- Hollow fast shaft of an arm joint. It joins motor rotor, brake and wave generator.
- Datum: rear face of the wave generator z = 0, z toward the brake.
- Wave generator: 12 mm bore from z = -12.2 to 0; a seal fills its first 3 mm. It is glued on, and two M3 set screws in its hub press on the shaft at z = -2.35.
- Lip seal for a 15 mm shaft at z = 0.5 to 3.5.
- Bearings, 15 mm bore, at 4 to 9 and 36 to 41.
- Rotor ring: 26 mm bore, z = 12 to 30, inside a stator of 35 mm bore, through which the shaft goes in from the brake's end.
- Brake disc: 12 mm bore with a flat 5.52 mm from the axis, z = 44.5 to 53.
- A slow tube of 8 mm runs through the whole shaft and must not touch it.
- 0.42 N m from the motor, 0.6 N m from the brake, about 1,900 rpm.
- Yearly need: six.

Torque hardly matters here: 0.6 N m gives about 3 MPa in a tube of 12 mm outside and 9 inside. Fits and order of assembly shape the shaft. The 9 mm bore leaves 0.5 mm all round the slow tube.

The largest diameter is a 28.5 mm collar, and everything slides on from the ends toward it. The rotor ring is glued on a 25.95 mm seat against that collar. Both bearings sit on 15.01 mm journals against 17 mm shoulders. The front journal runs on to z = 0, where it carries the seal's lip and stops the wave generator. The nose ends at z = -8.7, so the small seal keeps its place.

At the brake the shaft is 11.97 mm, with a milled flat 5.5 mm from the axis; 1 mm of wall remains under it. Stainless 303 cuts freely in a collet lathe, and stands the rubbing lip better than aluminium.

The model, in CadQuery:

```python
"""Rotor shaft 20. Its nose leaves room for a seal in the wave generator's bore.
Here z = 0 is the front of the joint's gear case; the brief's datum, the rear face of the wave generator, lies at wave_z = 46.5."""

import cadquery as cq

LEAD_IN = 0.4
GLUE_GAP = 0.05  # in metal
ROTOR_BEARING = (15, 24, 5)
SHAFT_D, SHAFT_BORE, SHAFT_SHOULDER, SHAFT_FLAT = 12, 9, 17, 0.5
SEAL_T = 3
DISC_T = 3
END_T = 8

# Size 20 of the arm joint
bearing = (30, 55, 10)
spline_w, cup_l, wave_h = 7.5, 21.3, 4.7
stack, winding, rotor_bore = 14, 4, 26

# z runs from the front of the gear case toward the motor; the places along it follow from the catalogue sizes.
cup_z = bearing[2] + DISC_T
spline_z = cup_z + cup_l
top_z = spline_z + spline_w
wave_z = top_z + wave_h
front_z = wave_z + SEAL_T + 1
stack_z = front_z + ROTOR_BEARING[2] + 1 + winding
end_z = stack_z + stack + winding + 4
brake_z = end_z + END_T


def half_section(corners):
    """The profile to revolve about z, from corners (diameter, z) or (diameter, z, chamfer)."""
    points = []
    for k, c in enumerate(corners):
        here = cq.Vector(c[0] / 2, c[1])
        sides = [cq.Vector(n[0] / 2, n[1]) - here for n in (corners[k - 1], corners[(k + 1) % len(corners)])]
        points += [here + side.normalized() * c[2] for side in sides] if len(c) > 2 else [here]
    return cq.Workplane("XZ").polyline([(p.x, p.y) for p in points]).close()


journal, seat, low = ROTOR_BEARING[0] + 0.01, rotor_bore - GLUE_GAP, stack_z - 2
nose, floor, rear, d = spline_z + SEAL_T + 0.5, front_z + ROTOR_BEARING[2], end_z + ROTOR_BEARING[2], SHAFT_D - 0.03
end = brake_z + 9.5

shaft = half_section([
    (SHAFT_BORE, nose), (d, nose, 0.3), (d, wave_z),
    (journal, wave_z, 0.3), (journal, floor),
    (SHAFT_SHOULDER, floor), (SHAFT_SHOULDER, low - 1.5),
    (rotor_bore + 2.5, low - 1.5), (rotor_bore + 2.5, low),
    (seat, low), (seat, low + stack + 4, LEAD_IN),
    (SHAFT_SHOULDER, low + stack + 4), (SHAFT_SHOULDER, end_z),
    (journal, end_z), (journal, rear, 0.3),
    (d, rear), (d, end, 0.3), (SHAFT_BORE, end),
]).revolve(360, (0, 0, 0), (0, 1, 0))

flat = (
    cq.Workplane("XY", origin=(SHAFT_D / 2 - SHAFT_FLAT, 0, brake_z))
    .box(SHAFT_D, 2 * SHAFT_D, end - brake_z, centered=(False, True, False))
)

result = shaft.cut(flat)
```
